We hang a 0.8 kg depth sounder from the lower end of an upright aluminium tube on a survey boat, and need the end fitting that joins them. The tube is 25.4 mm outside with a 22.2 mm bore. The sounder has a 5/8"-11 male stem, 18 mm long, above a 26 mm shoulder that tightens against the fitting. Hirers screw it in and out by hand, so allow 10 N m of torque, and a 10 g knock pulls with about 80 N. The joint is in salt water whenever the boat is afloat. It must keep the stem in line with the tube, because the satellite receiver on top has to stay over the sounder. The yearly need is 150.

Everything here is round and has to share one axis, so I turn it from 6061-T6 bar, aluminium like the tube, which avoids a galvanic pair in salt water. It is anodised.

A 20 mm spigot, 22.1 mm across, is glued into the bore with 0.05 mm all round, close enough to keep it in line. The bond covers π x 22.1 x 20 = 1,390 mm². A torque of 10 N m loads it with 10,000 / (11.05 x 1,390) = 0.65 MPa, and the 80 N pull with under 0.1 MPa.

A 6 mm collar at the tube's full 25.4 mm butts on the tube's end and gives the sounder's shoulder a square face. The 5/8"-11 thread runs right through the 26 mm length, so the 18 mm stem never bottoms before its shoulder seats. The wall round the thread is still 3.1 mm in the spigot. Both ends have 0.5 mm chamfers.

CAD program (FreeCAD, mm):

```python
"""Pole socket."""

import FreeCAD as App
import Part
from FreeCAD import Vector

LEAD_IN = 0.5
GLUE = 0.1
POLE_D = 25.4
POLE_WALL, END_COLLAR, END_SPIGOT = 1.6, 6, 20
STEM_D = 15.875


def half_section(*points):
    """A profile of (radius, z) to revolve about Z."""
    corners = [Vector(r, 0, z) for r, z in points]
    return Part.Face(Part.makePolygon(corners + corners[:1]))


POLE_BORE = POLE_D - 2 * POLE_WALL
END_L, END_R = END_COLLAR + END_SPIGOT, (POLE_BORE - GLUE) / 2
POLE_END = [(POLE_D / 2 - LEAD_IN, 0), (POLE_D / 2, LEAD_IN), (POLE_D / 2, END_COLLAR), (END_R, END_COLLAR), (END_R, END_L - LEAD_IN), (END_R - LEAD_IN, END_L)]

socket = half_section((0, 0), *POLE_END, (0, END_L)).revolve(Vector(0, 0, 0), Vector(0, 0, 1), 360)
# 5/8-11 UNC for the sounder's stem
socket = socket.cut(Part.makeCylinder(STEM_D / 2, END_L + 2, Vector(0, 0, -1)))

result = socket
Part.show(result)
```
